This bolt ring joins a 26 kg vacuum pump to a chamber's CF100 flange (ISO 3669: 152 mm outside, 20 thick, sixteen M8 bolts in 8.4 mm holes on 130.3 mm). Measured from the sealing face, a separate knife-edge ring, 120.68 mm outside, must be held fast with its back 12 mm deep; a copper gasket, 120.45 mm outside, lies in front of it and needs the standard 120.6 mm wall around it. The pump's neck, a 108 mm tube, starts 8 mm behind the face and runs out through the back. With the pump hung horizontally the joint carries 47 N·m, and it is baked at 250 °C. Leak testers must be able to bring helium to the gasket's rim. We need 300 a year.

The ring is turned from a 304L forging, drilled in a jig and grooved on the mill. One 120.6 mm recess, 12 mm deep, does two jobs: its front wall stops the copper as it flows outward, and its rear grips the knife ring with 0.08 mm of interference. Behind it an 8 mm thick shoulder, 6.1 mm wide, backs the knife edge against the bolts' pull. The 108.4 mm bore clears the neck by 0.2 mm a side.

The 47 N·m adds only about 90 N to the most loaded bolt, so the standard thickness is ample. Two round-bottomed radial grooves, 2 mm wide and 1.3 deep, lead helium to the gasket. The bolt holes straddle them. Between each hole and the recess only 0.65 mm of wall remains (0.45 at the deburred rim), which the standard's own sizes dictate.

The model, in build123d:

```python
"""Inlet flange."""

from build123d import *

CF100 = dict(od=152, thick=20, bore=104, recess=120.6, knife=115.3, circle=130.3, holes=16, hole=8.4, gasket_bore=101.8, groove=1.3, seat=12, tight=0.08)
LEAK_GROOVE_W = 2
EDGE, HOLE_EDGE = 0.5, 0.2
WELD_FIT = 0.4  # play round the neck, a raw tube that is not welded to this ring
NECK_D = 108  # the usual CF100 tube leaves 11 from each bolt's axis for washer and ring spanner
UP = (Align.CENTER, Align.CENTER, Align.MIN)


def bolt_circle(cf):
    return PolarLocations(cf["circle"] / 2, cf["holes"], 90 + 180 / cf["holes"])  # the holes straddle the grooves


def cf_flange(cf, bore, hole):
    """The bolt ring of a CF flange that faces -z."""
    with BuildPart() as flange:
        Cylinder(cf["od"] / 2, cf["thick"], align=UP)
        chamfer(flange.edges().filter_by(GeomType.CIRCLE), EDGE)
        Hole(bore / 2)
        Cylinder(cf["recess"] / 2, cf["seat"], align=UP, mode=Mode.SUBTRACT)
        with bolt_circle(cf):
            Cylinder(hole / 2, cf["thick"], align=UP, mode=Mode.SUBTRACT)
            Cone(hole / 2 + HOLE_EDGE, hole / 2, HOLE_EDGE, align=UP, mode=Mode.SUBTRACT)
    return flange.part


def leak_grooves(cf):
    """Two round-bottomed radial grooves across the face, which let helium reach the gasket."""
    with BuildPart() as grooves:
        with BuildSketch():
            with PolarLocations(cf["od"] / 2, 2, 90):
                SlotCenterToCenter(cf["od"] - cf["recess"], LEAK_GROOVE_W)
        extrude(amount=cf["groove"])
        fillet(grooves.edges().group_by(Axis.Z)[-1], 0.99 * LEAK_GROOVE_W / 2)
    return grooves.part


with BuildPart() as flange:
    add(cf_flange(CF100, NECK_D + WELD_FIT, CF100["hole"]))
    add(leak_grooves(CF100), mode=Mode.SUBTRACT)

result = flange.part
```
